Each servo has three places where a hardened steel gear pin ends in a moulded glass-filled nylon boss. This part goes between them and keeps the pin from working into the plastic.

Take the floor of the boss's hole as datum. The hole is 3.5 mm in diameter, in a boss 5.8 mm across. It is 1.75 mm deep in one place and 1.9 mm in the other two. Gears turn as close as 2.05 mm above the datum and must not rub on the plastic. In the shallower hole the pin's 2.02 mm foot must be held fast. In the other two a 1.99 mm pin end must slide in by hand as the case is closed, with no visible play. The pin enters from the gear side and does not turn.

The largest sideways load is about 110 N, at stall. Surroundings are greasy and up to 60 °C. We use 150,000 a year.

Bare, a 2 mm pin would press on the nylon with 110 / (2 x 1.9) = 29 MPa. A bush of 3.5 mm outside diameter brings that to 110 / (3.5 x 1.9) = 17 MPa.

I turn it from C360 brass bar, which cuts cleanly and lets knurling, reaming and parting happen in one holding. The pin does not turn in it, so it needs no harder bearing metal.

One bore suits all three places. At 2.00 mm it grips the 2.02 mm foot and gives the 1.99 mm ends 0.01 mm of play. The outside is 3.52 mm over the knurl, for a press fit in the hole. At 2 mm long it stands at least 0.1 mm out of the hole, so a gear rubs on brass, and it stays 0.05 mm short of the nearest one.

The end that goes in first has a 0.15 mm chamfer. The other has a 60 degree mouth, 2.35 mm wide, so that a pin finds the bore when the case is closed blind.

The part in CadQuery (millimetres):

```python
"""Pin bush. Its chamfered end, at z = 0, goes in first."""

from math import radians, tan
import cadquery as cq

BORE_D = 2
PLASTIC_PRESS = 0.02  # on the diameter: the knurl is so much larger than its hole in the nylon
LEAD = 0.15
PIN_LEAD = 0.3
MOUTH_ANGLE = 60
MOUTH = 2 * PIN_LEAD * tan(radians(MOUTH_ANGLE / 2))  # a pin's bore is so much wider where the pin enters
BUSH_D, BUSH_L = 3.5, 2

# the knurl that holds it in the plastic is drawn smooth
result = (
    cq.Workplane("XY")
    .circle((BUSH_D + PLASTIC_PRESS) / 2)
    .extrude(BUSH_L)
    .faces("<Z")
    .edges()
    .chamfer(LEAD)
    .faces(">Z")
    .workplane()
    .cskHole(BORE_D, BORE_D + MOUTH, MOUTH_ANGLE)
)
```
